- Purpose: a fixed basin under a lift-out bowl. It catches spilt resist and acetone and keeps hands off the electrics while the bowl is out.
- Datum: the deck's upper face, on the spindle axis; x right, y rearward.
- Deck: aluminium sheet, 2 mm, with an opening of 198.4.
- Bowl: 191.6 outside, underside 60 below the deck. The basin's rim centres it.
- Screw heads under the basin reach up to 67 below the deck.
- A fixed cover of 42 diameter rises through the middle. A bought grommet closes the gap: groove 50 diameter for a 1.5 mm panel, lips 2 thick.
- Drain pipe: 20 outside, 10 bore, at x -70, y -5, its end 70 below the deck. A foam ring on it should be squeezed to 5.5.
- Load: spilt liquid and a wiping hand.
- 300 a year, without press tools.

Only 7 mm of height lies between the bowl and the screw heads, and the grommet wants a 1.5 mm panel. A 1.5 mm floor with its upper face 63 below the deck leaves 3 mm under the bowl, enough for the grommet's 2 mm lip. Its underside, at 64.5, squeezes the drain's foam to 5.5.

At 300 a year without press tools the basin is spun from 5052 aluminium over a mandrel. That asks for a round shape and an easy floor corner, here 10 mm inside. The alloy also welds to the aluminium deck. The outside of 198 leaves 0.2 mm all round in the opening for that weld, and the inside of 195 leaves the bowl 1.7 mm of play all round.

The drain hole is 8 mm, inside the pipe's 10 mm bore, so drops fall clear of the foam. The floor is flat, which suits foam and grommet but leaves a thin film of liquid to wipe up.

CAD program (CadQuery, mm):

```python
"""Drip well. Keeps spills, vapour and, while the bowl is out, hands from the electrics. Origin: the middle of its floor's upper face."""

import cadquery as cq

AXIS_Y = 181  # spindle axis; this and DRAIN_Y count from the case's front
WELL_D, WELL_DEPTH, WELL_T, WELL_FLOOR_R = 195, 63, 1.5, 10  # inside; its rim centres the bowl
WELL_HOLE = 50
DRAIN_X, DRAIN_Y, DRAIN_HOLE = -70, 176, 8  # in the well's floor, on the side away from the mains

r, t = WELL_D / 2, WELL_T
well = (
    cq.Workplane("XZ")
    .moveTo(WELL_HOLE / 2, -t)
    .lineTo(r - WELL_FLOOR_R, -t)
    .tangentArcPoint((r + t, WELL_FLOOR_R), relative=False)
    .lineTo(r + t, WELL_DEPTH)
    .lineTo(r, WELL_DEPTH)
    .lineTo(r, WELL_FLOOR_R)
    .tangentArcPoint((r - WELL_FLOOR_R, 0), relative=False)
    .lineTo(WELL_HOLE / 2, 0)
    .close()
    .revolve(360, (0, 0, 0), (0, 1, 0))
)
drain = (
    cq.Workplane("XY")
    .center(DRAIN_X, DRAIN_Y - AXIS_Y)
    .circle(DRAIN_HOLE / 2)
    .extrude(2 * t, both=True)
)

result = well.cut(drain)
```
